Five sprung contact clamps join the blades of two busbar lengths, and this is the half of their insulating housing on the near side of the joint centre; a matching half closes it there. Clamps are up to 77 mm wide, 94 mm long and 20.8 mm thick. Four lie 12.5 and 37.5 mm above and below the duct's middle, each with an 8.2 mm cam shaft across the seam; the earth clamp is centred 61.5 mm up, across the roof at 62.5 mm. Blades of 75 x 6 mm enter from the end. The neighbouring insulator's face is 57 mm from the seam. The floor, 62.5 mm down, has a hole for a 2.9 mm screw 7 mm from the seam. An upturned length strikes the matching half's feet, 30 mm either side of centre on that floor; they need backing. Joining pushes with 130 N; the voltage is 690 V, with 8 kV impulses.

Every clamp gets its own cell, 77.4 x 22.2 mm, with 2.8 mm of wall between neighbours; the earth cell is open at the top. Blades enter through flared mouths of 76 x 7 mm. The cam shafts lie in half bearings on the seam, so the clamps drop in before the other half goes on.

The seam is where a spark could creep. Tongues 1.2 mm thick lap it by 5 mm and stand out 2 mm at each side as fins. Beyond the mouths, 2 mm barriers run to 56.8 mm, almost touching the insulator. They part the blades and back up the screw against the 130 N push.

Two feet, 30 mm either side of centre, stand on the floor and back those of the other half, which an upturned earth blade strikes. Between them a boss takes the fixing screw, and four ears take the screws of the other half. Glass-filled, flame-retardant PBT is moulded with core blades for the cells and a side pin for the boss.

The model, in CadQuery:

```python
"""Carrier. The seam lies on z = 0 and the duct's middle on y = 0; y points up, so the heights named Z below are set out along y."""

import math

import cadquery as cq

HEIGHT = 146
SHEET = 1
LIP_H = 9.5
FLOOR_Z = HEIGHT / 2 - LIP_H
DUCT_Z = FLOOR_Z - SHEET
FACE_X = 57
PLAY = 0.2
DRAFT = 1
DEEP_DRAFT = 0.5
BAR_W = 75
BAR_T = 6
BAR_PITCH = 25
BAR_ZS = [(k - 1.5) * BAR_PITCH for k in range(4)]  # L3, L2, L1, N
ROOT_R = 0.6
JOURNAL = 8.2
CARRIER_L, CARRIER_WALL, CARRIER_END, CELL = 50.6, 2.4, 3, (77.4, 22.2)
CARRIER_W, MOUTH = CELL[0] + 2 * CARRIER_WALL, (BAR_W + 1, BAR_T + 1)
TONGUE_T, TONGUE_L, FIN, BARRIER_T = 1.2, 5, 2, 2  # the cell walls lap at the seam, and stand out there as fins
EAR, EAR_Y, BOSS_L, FOOT_Y, FIXING_X, FIXING_BOSS = (7, 7), 44, 10, 30, 7, 6.5
EARS = [(s * y, z) for s in (-1, 1) for y, z in ((EAR_Y, 57), (EAR_Y - 6, -54))]
CUT_R = 1
PILOT = 2.3  # tapping screw ST2.9

PHASES = [(0, z) for z in BAR_ZS]
CELLS = PHASES + [(0, BAR_ZS[-1] + BAR_PITCH)]
BETWEEN = [(0, z + BAR_PITCH / 2) for z in BAR_ZS]


def rounded(size, r):
    return cq.Sketch().rect(*size).vertices().fillet(r)


def carrier_hollow():
    """Four cells, an open one for the earth bridges, and their mouths."""
    depth = CARRIER_L - CARRIER_END
    flare = 2 * CARRIER_END * math.tan(math.radians(20))
    # flared mouths
    mouth = (
        cq.Workplane("XY")
        .rect(MOUTH[0] + flare, MOUTH[1] + flare)
        .extrude(CARRIER_END, taper=20)
        .mirror("XY")
        .translate((0, 0, CARRIER_L))
    )
    cell = (
        cq.Workplane("XY")
        .placeSketch(rounded(CELL, CUT_R))
        .extrude(depth, taper=DEEP_DRAFT)
        .faces(">Z")
        .edges()
        .fillet(CUT_R / 2)
        .union(cq.Workplane("XY").rect(*MOUTH).extrude(depth))
        .union(mouth)
    )
    return cq.Workplane("XY").pushPoints(CELLS).eachpoint(lambda loc: cell.val().moved(loc))


top, bottom = DUCT_Z - PLAY, BAR_ZS[0] - CELL[1] / 2 - CARRIER_WALL
foot = DUCT_Z + bottom + 1  # the feet stand on the bottom channel and bar an upturned earth blade
foot_z = foot / 2 - DUCT_Z

journals = (
    cq.Workplane("YZ", origin=(-CARRIER_W / 2 - 1, 0, 0))
    .pushPoints([(z, 0) for z in BAR_ZS])
    .circle(JOURNAL / 2 + 0.3)
    .extrude(CARRIER_W + 2)
)
carrier = (
    cq.Workplane("XY", origin=(0, (top + bottom) / 2, 0))
    .placeSketch(rounded((CARRIER_W, top - bottom), 1.5))
    .extrude(CARRIER_L, taper=DEEP_DRAFT)
    .cut(carrier_hollow())
    .cut(journals)
)

# they butt on the end insulator
barriers = (
    cq.Workplane("XY", origin=(0, 0, CARRIER_L))
    .pushPoints(BETWEEN)
    .rect(CELL[0], BARRIER_T)
    .extrude(FACE_X - PLAY - CARRIER_L, taper=DRAFT)
)
carrier = (
    carrier.union(barriers)
    .edges()
    .filter(
        lambda e: abs(e.Center().z - CARRIER_L) < 0.01
        and any(abs(e.Center().y - y) < BARRIER_T for _, y in BETWEEN)
    )
    .fillet(ROOT_R)
)

feet = (
    cq.Workplane("XY")
    .pushPoints([(-FOOT_Y, foot_z), (FOOT_Y, foot_z)])
    .rect(CARRIER_WALL, foot)
    .extrude(CARRIER_L, taper=DEEP_DRAFT)
)
carrier = (
    carrier.union(feet)
    .edges(
        cq.selectors.BoxSelector(
            (-FOOT_Y - CARRIER_WALL, bottom - 0.5, 1),
            (FOOT_Y + CARRIER_WALL, bottom + 1, CARRIER_L - 1),
        )
    )
    .fillet(ROOT_R)
)

ears = cq.Workplane("XY").pushPoints(EARS).rect(*EAR).extrude(BOSS_L, taper=DRAFT)
pilots = cq.Workplane("XY").pushPoints(EARS).circle(PILOT / 2).extrude(BOSS_L)
carrier = carrier.union(ears).cut(pilots)

tongues = (
    cq.Workplane("XY")
    .pushPoints([(0, z + (CELL[1] + TONGUE_T) / 2) for z in BAR_ZS])
    .rect(CARRIER_W + 2 * FIN, TONGUE_T)
    .extrude(TONGUE_L, taper=DRAFT)
)
carrier = carrier.union(tongues.mirror("XY")).union(tongues)

fixing = (
    cq.Workplane("XY", origin=(0, foot_z, FIXING_X - FIXING_BOSS / 2))
    .rect(FIXING_BOSS, foot)
    .extrude(FIXING_BOSS, taper=DEEP_DRAFT)
)
fixing_hole = cq.Workplane("XZ", origin=(0, -DUCT_Z, FIXING_X)).circle(PILOT / 2).extrude(-BOSS_L)
carrier = carrier.union(fixing).cut(fixing_hole)

result = carrier
```
